Inside the tank of a lubrication pump, oil must be led from the pump up to a fitting under the tank's cover. Positions count from the mouth of the lower port, seen from the front.

1. The lower port faces right. The upper port faces down, with its mouth 23 mm to the right, 29 mm back and 90.5 mm up.
2. Both are compression ports for 6 mm tube. They take 13 mm of tube and seal with a sleeve and a nut.
3. Each nut is 13 mm long and must slide back along the tube until it is wholly outside its port.
4. The tank wall is 42 mm to the right of the lower mouth.
5. It carries mineral oil, up to 260 cm3/min at up to 25 bar, and stands for most of its height in oil at 10 to 40 C.
6. Yearly quantity is 4,000.

What shapes this tube is the room for its nuts. If it turned upward only 23 mm to the right, in line with the upper port, a bend of 15 mm radius would start 8 mm from the lower mouth, and the 13 mm nut could not slide clear. So the tube runs further right and leans back as it climbs. That gives 15 mm of straight outside the lower port, and the bend still passes about 9 mm from the tank wall.

The middle leg leans 30 degrees from vertical and covers the way back to the upper port. A second bend then turns the tube upright, with ample straight for the upper nut.

Copper tube of 6 x 1 mm bends cold at this radius, 2.5 times its diameter, and lets the sleeves bite and seal. At 25 bar the wall carries 2.5 x 4 / (2 x 1) = 5 MPa. The 4 mm bore passes 260 cm3/min at 0.34 m/s. One piece with two bends needs no joint between the ports.

The model, in CadQuery:

```python
"""Riser. The origin is the tube's lower end, 13 mm inside the mouth of the lower port; x runs right, y back and z up."""

import math
import cadquery as cq

PLATE_T = 2.5
PLATE_TOP = 165
PLATE_Z = PLATE_TOP - PLATE_T
MOTOR = (46, 28)
PUMP_D = 50
PUMP_Z = 10
RETAINER_H = 8
END_PLATE_H = 15
GEAR_W = 3
END_PLAY = 0.04
GEAR_Z = PUMP_Z + RETAINER_H + END_PLATE_H
BODY_Z = GEAR_Z + GEAR_W + END_PLAY
GALLERY_Y = -14
GALLERY_H = 20
FITTING_L = 16
TUBE_D, TUBE_WALL, TUBE_BEND, TUBE_LEAN, RISER_OUT = 6, 1, 15, 30, 46  # the nuts slide back clear of their threads
SOCKET_L = 13
TEE = (110, 43)
RISER_START = cq.Vector(MOTOR[0] + PUMP_D / 2 + FITTING_L - SOCKET_L, MOTOR[1] + GALLERY_Y, BODY_Z + GALLERY_H)
RISER_ACROSS, RISER_BACK = TEE[0] - RISER_START.x, TEE[1] - RISER_START.y
RISER = [(0, 0, 0), (RISER_OUT, 0, 0), (RISER_ACROSS, RISER_BACK, math.hypot(RISER_OUT - RISER_ACROSS, RISER_BACK) / math.tan(math.radians(TUBE_LEAN))),
         (RISER_ACROSS, RISER_BACK, PLATE_Z - FITTING_L + SOCKET_L - RISER_START.z)]

path = cq.Wire.makePolygon([cq.Vector(*p) for p in RISER]).fillet(TUBE_BEND)
riser = (
    cq.Workplane("YZ")
    .circle(TUBE_D / 2)
    .circle(TUBE_D / 2 - TUBE_WALL)
    .sweep(path)
)

result = riser
```
